Four lead batteries, 66 kg in all, stand in a row 576 mm long on a greenhouse vehicle and have to be held down from above; one such hold-down goes into each of 12 machines a year. Two M8 tie rods come up on the row's centre line, 299 mm to either side of its middle, and the battery poles stand in two lines whose inner faces are 152 mm apart. A cover leaves 45 mm above the batteries for the hold-down and its nuts, and jolts may throw the batteries upward with a net 650 N.

A single bar between the two lines of poles presses on all four batteries. Spread over the 598 mm between the rods, 650 N gives 650 x 598 / 8 = 49 N m. A 30 x 30 x 2 mm tube in S235 carries that at about 27 MPa.

The height decides the section more than the strength does. Nut and rod end need 11.5 mm above the bar, so 30 mm leaves 3.5 mm under the cover. At 30 mm wide, the bar stays 61 mm from the poles on each side, which matters when a spanner is near.

The tube is sawn to 644 mm, with the rod holes 23 mm from its ends. The holes are 13.25 mm wide and take welded sleeves, so the nuts clamp on solid metal and don't dent the 2 mm wall. It is painted after welding.

CAD program (build123d, mm):

```python
"""Battery clamp. Z runs along the bar from one sawn end, and +Y is up; the middle of the battery row lies at z = 322."""

from build123d import *

SMALL = 30
TRAY_X = 318
TIE_X = 299
X = Vector(1, 0, 0)
Y = Vector(0, 1, 0)
SLEEVE_HOLE = {6: 10.25, 8: 13.25, 10: 16.25, 12: 18.25}  # for the sleeves that keep a bolt from crushing a tube
CUT = Mode.SUBTRACT
STANDING = (Align.CENTER, Align.CENTER, Align.MIN)


def drill(d, points, way, depth):
    with Locations(*(Plane(p, z_dir=way) for p in points)):
        Cylinder(d / 2, depth, align=STANDING, mode=CUT)


def square_tube(w, h, wall, length):
    with BuildSketch(mode=Mode.PRIVATE) as section:
        RectangleRounded(w, h, 2 * wall)
        RectangleRounded(w - 2 * wall, h - 2 * wall, wall, mode=CUT)
    extrude(section.sketch, length)


w = SMALL
h = SMALL
wall = 2
length = 2 * TRAY_X + 8
across_x = ()
across_y = [(SLEEVE_HOLE[8], TRAY_X + 4 + s * TIE_X) for s in (-1, 1)]
edge = 0

with BuildPart() as part:
    square_tube(w, h, wall, length)
    if edge:
        chamfer(part.faces().filter_by(Plane.XY).edges(), edge)
    for d, z in across_x:
        drill(d, [(-w / 2, 0, z)], X, w)
    for d, z in across_y:
        drill(d, [(0, -h / 2, z)], Y, h)

result = part.part
```
